Design a 4-inch propeller, 101.6 mm across, that lifts while turning clockwise seen from above. A craft uses two, so we need 10,000 a year, plus many spares, since students break them.

It sits on a flat hub 8.6 mm across. A 1.45 mm pin, 4 mm long, centres it, and two M2 screws, 2.5 mm either side of the axis, drive it. The screws are 7 mm long and must enter the hub by 2.5 mm. The next rotor's axis is 110 mm away.

At full throttle it turns at 33,000 rpm and should give 4.4 N for 40 mN·m. It strikes grass and branches, and should bend before it shatters. College stock has a 1.5 mm bore, and this one must interchange with it.

Volume and twisted blades make this a moulding, and polycarbonate is tough enough to bend on a strike. The hub is 9 mm across and 4.5 mm high, which leaves 2.5 mm of a 7 mm screw for the thread. Its side bulges at mid-height, so that it releases both ways. The screws lie along the blades; torque loads each with 40 / 5 = 8 N.

The two blades are cambered, with a round nose and a 0.25 mm trailing edge. The chord is widest, about 12.5 mm, near 24 mm radius. The blade's angle falls from 19 degrees there to 12 at 40 mm, as the speed rises outward.

Thickness falls from 2.6 mm at the root to 1.15 mm in the outer blade, which still fills over a 46 mm flow path. A blade of about 0.65 g centred near 26 mm pulls 200 N at full speed. That is 17 MPa of tension over some 12 mm² of root, where a 0.6 mm fillet eases the corner.

CAD program (CadQuery, mm):

```python
"""Propeller CW."""

import math
import cadquery as cq

SIDES = (-1, 1)
M2_CLEAR = 2.1
PROP_HUB_D, PROP_HUB_H, PROP_BORE, PROP_SCREW_R, BLADE_LAND, BLADE_ROOT_R = 9, 4.5, 1.5, 2.5, 0.25, 0.6
BLADE_LEAST = 1.15
FOIL_NOSE, FOIL_TAIL = ((0.15, 0.4), (0.7, 0.78), (1.8, 1)), ((1.9, 1), (0.95, 0.92), (0.45, 0.6))  # way from the edge, share of the least thickness
FOIL_CAMBER, FOIL_CHORD = 0.035, 7  # below this chord nose and tail shrink with it
BLADE = [  # radius; leading edge y, z; trailing edge y, z; thickness
    (2.6, 2.7, 2.4, -2.7, 1.5, 2.8),
    (4.8, 2.9, 2.8, -3.1, 1.2, 2.6),
    (7.5, 3.3, 3.4, -3.6, 0.8, 2.3),
    (11, 4, 3.9, -4.5, 0.4, 1.9),
    (17, 4.9, 4, -5.7, 0.1, 1.5),
    (24, 5.3, 3.9, -6.5, -0.1, 1.3),
    (32, 5.1, 3.4, -6.5, 0.2, 1.2),
    (40, 4.3, 2.7, -6, 0.5, 1.15),
    (46, 2.9, 2.2, -5.1, 0.8, 1.15),
    (49.3, 0.9, 1.8, -4.1, 1, 1.15),
    (50.7, -1.2, 1.4, -3.2, 1.1, 0.8),
]
DRAFT = 1


def blade_section(r, lead_y, lead_z, trail_y, trail_z, thick):
    """A cambered aerofoil with a round nose, thickest at a third of its chord, tapering to a narrow land at its trailing edge."""
    chord, least = lead_y - trail_y, min(BLADE_LEAST, thick)
    reach = max(chord, FOIL_CHORD)
    places = [*((way / reach, share) for way, share in FOIL_NOSE), (0.5, 1), *((1 - way / reach, share) for way, share in FOIL_TAIL), (1, BLADE_LAND / least)]
    over = lambda f, high: (lead_y - f * chord, lead_z + f * (trail_z - lead_z) + 4 * FOIL_CAMBER * chord * f * (1 - f) + high)
    half = lambda f, share: (least * share + (thick - least) * 1.5 * math.sqrt(3 * f) * (1 - f)) / 2
    lower, upper = ([over(0, 0), *(over(f, side * half(f, share)) for f, share in places)] for side in SIDES)
    parameters = [0, *(math.sqrt(f) for f, _ in places)]
    return (
        cq.Workplane("YZ", origin=(r, 0, 0))
        .spline(lower[::-1], parameters=[1 - p for p in reversed(parameters)])
        .spline(upper, parameters=parameters)
        .close()
        .val()
    )


def make_propeller_ccw():
    r, slim = PROP_HUB_D / 2, PROP_HUB_H / 2 * math.tan(math.radians(2 * DRAFT))
    sections = [blade_section(*row) for row in BLADE]
    blade = cq.Workplane(obj=cq.Solid.makeLoft(sections)).clean()
    hub = (
        cq.Workplane("YZ")
        .lineTo(r - slim, 0)
        .threePointArc((r, PROP_HUB_H / 2), (r - slim, PROP_HUB_H))
        .lineTo(0, PROP_HUB_H)
        .close()
        .revolve(360, (0, 0, 0), (0, 1, 0))
    )
    holes = (
        cq.Workplane("XY")
        .circle(PROP_BORE / 2)
        .pushPoints([(side * PROP_SCREW_R, 0) for side in SIDES])
        .circle(M2_CLEAR / 2)
        .extrude(PROP_HUB_H)
    )
    return (
        hub.union(blade)
        .union(blade.rotate((0, 0, 0), (0, 0, 1), 180))
        # the blade roots, without the narrow lands
        .edges()
        .filter(lambda e: 1 < abs(e.Center().x) < r and e.Length() > 2 * BLADE_LAND)
        .fillet(BLADE_ROOT_R)
        .cut(holes)
    )


result = make_propeller_ccw().mirror("XZ")
```
